Children feed a toy dinosaur with this: a loose piece that reads at once as a steak.

- The mouth opens by about 30°, some 25 mm at the tongue. The upper teeth stand 28 mm apart there.
- The tongue lies about 20 mm behind the front teeth. Its hump, about 13 mm wide, stands 2 mm above the lower teeth. The food must reach it and press it down as the jaw shuts with a light spring.
- The jaw lifts it, so it may weigh at most 10 g.
- It is squeezed, bitten by blunt plastic teeth, dropped and trodden on.
- It must not fit wholly into the small-parts cylinder, 31.7 mm across.
- It lies flat on a table.
- 300,000 a year.

Two sizes pull against each other: big enough to be safe, small enough to bite. The outline solves it, with a broad end and a narrow one. The broad end is 35.5 mm across and cannot enter the 31.7 mm cylinder. The other end tapers from about 22 mm to a rounded tip over its last 20 mm, so it goes between the teeth and reaches the tongue. The whole is 52 mm long and 11 mm thick, well under the mouth's opening.

TPE is soft, takes bites and treading, and springs back. Solid, the piece would hold about 13 cm³ and weigh more than 10 g. A pocket 7 mm deep from below takes out some 5 cm³, of which the ribs across it give back 1, and leaves 8 to 9 g. It also lets the steak squeeze in the hand.

Three ribs cross the pocket, 2 mm thick and flush with the underside, 16, 27 and 38 mm from the narrow tip. The pocket starts 6 mm from that tip, so without ribs, when the steak is fed hollow side down, with its tip 15 mm or more past the tongue, the tongue's hump would stand in the pocket and not be pressed. The same would happen with the broad end first. The ribs leave gaps of 9 mm at most. The hump, 13 mm wide, sinks less than 1 mm into these, and it stands 2 mm above the teeth, so the steak presses it from either end.

About 4 mm remain over the pocket, and a rim a few millimetres wide round it, on which the steak lies flat. Its flat underside is the parting plane, and the pocket's walls lean by 5° and the ribs' faces by 2°, so two plain mould halves make it.

The part in build123d (millimetres):

```python
"""Steak."""

import math
from bisect import bisect
from itertools import accumulate
from build123d import *

DRAFT = 0.6
SKIN_DRAFT = 3
SIDE, FLAT = Plane.XZ, Plane.XY
STEAK_RIBS = [
    (-26, -8, -26, 0, 5, 0.5, 2.5, 2.5), (-25, -12, -25, 5, 9, 0.5, 3.5, 3.5), (-21, -15.5, -21, 12, 11, 0.5, 5, 5), (-12, -17.5, -12, 18, 11, 0.5, 6, 6), (-3, -15, -3, 17, 11, 0.5, 6, 6),
    (7, -10, 7, 12, 11, 0.5, 5, 5), (17, -7.5, 17, 9, 11, 0.5, 4.5, 4.5), (23, -6, 23, 6.5, 10, 0.5, 3.5, 3.5), (26, -3, 26, 3, 5, 0.5, 2.5, 2.5)]


def eased(rows, step):
    """Rows at even steps, on curves that pass through the given ones and never overshoot them."""
    gaps = [max(math.dist(a[:2], b[:2]), math.dist(a[2:4], b[2:4]), abs(a[4] - b[4])) for a, b in zip(rows, rows[1:])]
    rates = [[(v - u) / h for u, v in zip(a, b)] for a, b, h in zip(rows, rows[1:], gaps)]
    slopes = [rates[0], *([2 * p * q / (p + q) if p * q > 0 else 0 for p, q in zip(a, b)] for a, b in zip(rates, rates[1:])), rates[-1]]
    marks, count, out = [0, *accumulate(gaps)], round(sum(gaps) / step), []
    for i in range(count + 1):
        k = min(bisect(marks, s := i * marks[-1] / count), len(gaps)) - 1
        t, h = (s - marks[k]) / gaps[k], gaps[k]
        out.append([(1 + 2 * t) * (1 - t) ** 2 * a + t * (1 - t) ** 2 * h * p + t * t * (3 - 2 * t) * b + t * t * (t - 1) * h * q for a, b, p, q in zip(rows[k], rows[k + 1], slopes[k], slopes[k + 1])])
    return out


def arch(rib, count):
    """Evenly spaced points (along the rib, above it) of its section, which leans in from both feet by the skin's draft."""
    length, (height, crest, *fullness) = math.dist(rib[:2], rib[2:4]), rib[4:]
    fine = []
    for k in range(121):
        turn = math.pi * (1 - math.cos(math.pi * k / 120)) / 2
        power, reach = 2 / fullness[k > 60], length * (1 - crest if k > 60 else -crest)
        rise = abs(math.sin(turn)) ** power if 0 < k < 120 else 0
        lean = min(math.tan(math.radians(SKIN_DRAFT)) * height / abs(reach), 0.4)
        fine.append(complex(length * crest + reach * (1 - lean * rise) * abs(math.cos(turn)) ** power, height * rise))
    run = [0, *accumulate(abs(q - p) for p, q in zip(fine, fine[1:]))]
    spots = [(bisect(run, s := run[-1] * k / (count - 1)) - 1, s) for k in range(1, count - 1)]
    return [fine[0], *(fine[i] + (fine[i + 1] - fine[i]) * (s - run[i]) / (run[i + 1] - run[i]) for i, s in spots), fine[-1]]


def swell(strokes, at):
    """How far the strokes lift the skin at a place. A stroke is a line of (u, v, radius, lift)."""
    total = 0
    for stroke in strokes:
        lifts = []
        for p, q in zip(stroke, stroke[1:] or stroke):
            a, way = complex(*p[:2]), complex(*q[:2]) - complex(*p[:2])
            t = min(max(((at - a) / way).real, 0), 1) if way else 0
            lifts.append((p[3] + (q[3] - p[3]) * t) * math.exp(-(abs(at - a - way * t) / (p[2] + (q[2] - p[2]) * t)) ** 2))
        total += max(lifts, key=abs)
    return total


def normals(net):
    """The outward normal at each point of a net of sections."""
    rows, last = [], len(net[0]) - 1
    for k, row in enumerate(net):
        before, after = net[max(k - 1, 0)], net[min(k + 1, len(net) - 1)]
        rows.append([(after[i] - before[i]).cross(row[i + 1] - row[i - 1] if 0 < i < last else Vector(0, 0, -1 if i else 1)).normalized() for i in range(last + 1)])
    way = math.copysign(1, rows[len(net) // 2][last // 2].Z)
    return [[n * way for n in row] for row in rows]


def squared(row, outward, shift, draft):
    """An end section, laid flat in a plane that leans in from its feet, and moved along the body."""
    across = (row[-1] - row[0]).cross(Vector(0, 0, 1)).normalized()
    across *= math.copysign(1, across.dot(outward))
    return [p + across * (shift * across.dot(outward) - (p - row[0]).dot(across) - math.tan(math.radians(draft)) * p.Z) for p in row]


def steadied(line):
    """One more point close to each end of a line keeps a spline from swinging there."""
    return [line[0], line[0] * 0.95 + line[1] * 0.05, *line[1:-1], line[-1] * 0.95 + line[-2] * 0.05, line[-1]]


def sculpt(ribs, plane=Plane.XZ, wall=0, strokes=(), fold=None, grain=None, scales=None, step=3, points=25, back=0, past=(0, 0)):
    """A smooth half body on a plane, through ribs (u0, v0, u1, v1, height, where the crest lies along the rib, fullness before it, fullness after it).
    fold(u, v) is the depth of the creases that run round it, grain(u, v) of those that run along it, and scales(u, v) of the grooves that part it into plates.
    With wall it is the room inside: that reaches 0.5 behind the plane, and past its open ends.
    With back, the share of its height that it has behind the plane, it is a whole body."""
    net, strokes = [], [s for s in strokes if not wall or s[0][2] > 3.5]
    for rib in eased(ribs, step):
        foot, along = complex(*rib[:2]), complex(rib[2] - rib[0], rib[3] - rib[1]) / math.dist(rib[:2], rib[2:4])
        if not wall or rib[4] > wall + 1.5:
            places = [(foot + along * spot.real, spot.imag) for spot in arch(rib, points)]
            net.append([Vector(at.real, at.imag, h + swell(strokes, at) * min(1.5 * h / rib[4], 1) ** 2) for at, h in places])

    def sunk(k, i, p, n):
        if wall or not 1 < k < len(net) - 2:
            return wall
        wavering = lambda line, along: min(max(0.8 + math.sin(line * line + along), 0), 1)
        facing = min(max(1.6 * n.Z - 0.2, 0), 1)  # grooves along the body fade toward the parting, for draft
        shares = ((fold, (k % 3 == 2) * wavering(k, 11 * i / points)), (grain, (i % 4 == 2) * wavering(i, k / 5) * facing), (scales, (k % 3 == 2 or (i + (k // 3) ** 2) % 3 == 0) * facing))
        return max(share * depth(p.X, p.Y) if depth else 0 for depth, share in shares)

    net = [[p - n * sunk(k, i, p, n) for i, (p, n) in enumerate(zip(row, ways))] for k, (row, ways) in enumerate(zip(net, normals(net)))]
    if wall:
        net = [[Vector(row[0].X, row[0].Y, -0.5), *row[1:-1], Vector(row[-1].X, row[-1].Y, -0.5)] for row in net]
    for end, inner, shift in ((0, 1, past[0]), (-1, -2, past[1])):
        net[end] = squared(net[end], (net[end][points // 2] - net[inner][points // 2]).normalized(), shift, 0 if back else DRAFT)
    net = list(zip(*(steadied(line) for line in zip(*map(steadied, net)))))
    skin = Face.make_surface_from_array_of_points(net, tol=0, min_deg=3, max_deg=3)  # a bicubic surface through every point
    rims = skin.edges().sort_by(lambda e: e.position_at(0.5).Z)
    chords = [Edge.make_line(e @ 0, e @ 1) for e in rims[2:]]
    half = Solid(Shell([skin, Face(Wire([*rims[:2], *chords])), *(Face(Wire([e, c])) for e, c in zip(rims[2:], chords))])).fix()
    if back:
        half += half.transform_geometry(Matrix([[1, 0, 0, 0], [0, 1, 0, 0], [0, 0, -back, 0]]))
    return plane * half


def grown(points, by):
    """An outline moved outward."""
    ring = [complex(*p) for p in points]
    turn = math.copysign(1, sum((a.conjugate() * b).imag for a, b in zip(ring, ring[1:] + ring[:1])))
    out = []
    for before, p, after in zip(ring[-1:] + ring, ring, ring[1:] + ring[:1]):
        m, n = (-1j * turn * way / abs(way) for way in (p - before, after - p))
        out.append(p + by * (m + n) / (1 + (m * n.conjugate()).real))
    return [(p.real, p.imag) for p in out]


def outline(points, h, corners=None):
    """A closed outline at height h, smooth between its corners."""
    ring, marks = [(*p, h) for p in [*points, points[0]]], [*(corners or range(len(points))), len(points)]
    return Wire([Edge.make_line(ring[a], ring[b]) if b == a + 1 else Edge.make_spline(ring[a:b + 1]) for a, b in zip(marks, marks[1:])])


def slab(points, h0, h1, draft=DRAFT, plane=SIDE, corners=None):
    """An outline at h0, drawn out to h1. It widens on the way by the draft, or narrows if that is negative."""
    if not draft:
        return plane * Solid.extrude(Face(outline(points, h0, corners)), (0, 0, h1 - h0))
    far = grown(points, math.tan(math.radians(draft)) * abs(h1 - h0))
    return plane * Solid.make_loft([outline(points, h0, corners), outline(far, h1, corners)], ruled=True)


def steak_form():
    return sculpt(STEAK_RIBS, Plane.XY, step=1.5, points=33)


def steak_room():
    """Hollow underneath, so that it squeezes, with ribs across that press the tongue."""
    with BuildPart() as room:
        add(slab([(-21.5, -8), (-12, -14), (-3, -11.5), (7, -6.5), (20, -3.5), (20, 4.5), (7, 8.5), (-3, 13.5), (-12, 14.5), (-19, 8)], -0.5, 7, -5, FLAT))
        add([slab([(x - 1, -20), (x + 1, -20), (x + 1, 20), (x - 1, 20)], -1, 8, 2, FLAT) for x in (10, -1, -12)], mode=Mode.SUBTRACT)  # ribs, flush with the underside
    return room.part


form = steak_form()
room = steak_room()
left = True

with BuildPart() as piece:
    add(form)
    add(room, mode=Mode.SUBTRACT)
    if not left:
        mirror(about=SIDE, mode=Mode.REPLACE)

result = piece.part
```
